A small hand controller hangs at the upper end of this arm, which rises at 52° from a height-adjustable carrier beside a surgeon's console. Carrier and head link are plates that both lie against the arm's rear face. Measured from the lower end, the carrier offers an M6 thread at 22 mm on the centreline and an M5 thread at 113 mm, 17 mm above it, and supports the arm up to about 124 mm; the link has M6 threads at 415 and 452 mm on the centreline. The controller and its fittings weigh up to 4 kg, a hand may add 21 N, and both act 286 mm out from the carrier's edge, measured level. Two are built a year, for indoor use.

Weight and hand together are 60 N, which at 286 mm make 17 N m at the carrier's edge. A 50.8 × 25.4 mm aluminium box section with 3.2 mm walls, set with its deep side upright, has a section modulus of about 5,200 mm³ and sees roughly 3 MPa. Its closed shape also resists the twist from a load that hangs in front of it.

It is sawn to 474 mm and drilled. Both plates lie on the rear face, so the three M6 screws clamp only the rear wall, through 6.6 mm holes. Opposite each, an 11 mm hole in the front wall lets the 10 mm screw head and its key pass inside. That avoids squeezing the box and hides the heads.

The M5 screw goes through both walls in a 5.5 mm hole. With the M6 screw 91 mm down the arm, it keeps the boom from turning on the carrier.

The part in CadQuery (millimetres):

```python
"""Boom. It runs along z from its lower end; -x is its upper side and +y its rear face."""

import cadquery as cq

SECTION_WALL = 3.2
CLEAR = {2: 2.4, 2.5: 2.9, 3: 3.4, 4: 4.5, 5: 5.5, 6: 6.6}  # clearance holes by thread
HEAD_WAY = 11
BOOM = (50.8, 25.4, 474)
BOOM_CORNER = 3.5
BOOM_BOLTS = (22, 415, 452)
BOOM_SCREW = (113, 17)


def holes(points, diameter, depth, y):
    """Holes that enter at the points, at this y, and run along -y, or +y if the depth is negative."""
    return cq.Workplane("XZ", origin=(0, y, 0)).pushPoints(points).circle(diameter / 2).extrude(depth)


def box_section(width, height, wall, corner, length):
    outer = cq.Workplane("XY").rect(width, height).extrude(length).edges("|Z").fillet(corner)
    inner = (
        cq.Workplane("XY")
        .rect(width - 2 * wall, height - 2 * wall)
        .extrude(length)
        .edges("|Z")
        .fillet(corner - wall)
    )
    return outer.cut(inner)


bolts = [(0, s) for s in BOOM_BOLTS]

boom = (
    box_section(*BOOM[:2], SECTION_WALL, BOOM_CORNER, BOOM[2])
    .cut(holes(bolts, CLEAR[6], SECTION_WALL, BOOM[1] / 2))
    .cut(holes(bolts, HEAD_WAY, -SECTION_WALL, -BOOM[1] / 2))
    .cut(holes([(-BOOM_SCREW[1], BOOM_SCREW[0])], CLEAR[5], -BOOM[1], -BOOM[1] / 2))
)

result = boom
```
